The lower edge of a cart's removable side panel is held to the steel frame by magnets, and this part carries one of them. The panel is a painted 3 mm ABS shell whose flat inner face lies 50 mm from the frame. The magnet is a disc, 20 mm across and 5 mm thick, and must touch a frame strip 30 mm wide. Each time the panel is pulled off, up to 100 N acts along the part's axis. No fastening may show on the panel's outside. With four to a cart, 160 are needed a year.

Nothing may show outside, so the post is glued to the panel's inner face. Its foot flares to 36 mm across. The glued ring has π x (18² − 9.5²) = 734 mm², so 100 N is only 0.14 MPa.

At the other end the magnet is glued into a pocket 20.3 mm wide and 3 mm deep. It stands out 2 mm, so magnet and steel meet, not plastic and steel. The stem is 24 mm across and stays within the 30 mm strip.

The stem is hollow from the foot up to a 3 mm web behind the magnet, with a 2.5 mm wall. The open end lets the loose powder out after printing. The flare is a 45° cone, which spreads the pull into the foot's rim. PA12 from powder suits 160 small pieces without a mould.

The part in OpenSCAD (millimetres):

```openscad
// Panel post. It stands on the side panel's inside; its magnet holds the panel's lower edge to the frame.

$fn = 96;

wall = 3;  // printed and formed covers
frame_y = 127;
panel_y = 180;

long = panel_y - wall - frame_y;

rotate_extrude()
    polygon([
        [0, 5], [10.15, 5], [10.15, 2], [12, 2], [12, long - 8],
        [18, long - 2], [18, long], [9.5, long], [9.5, 8], [0, 8]
    ]);
```
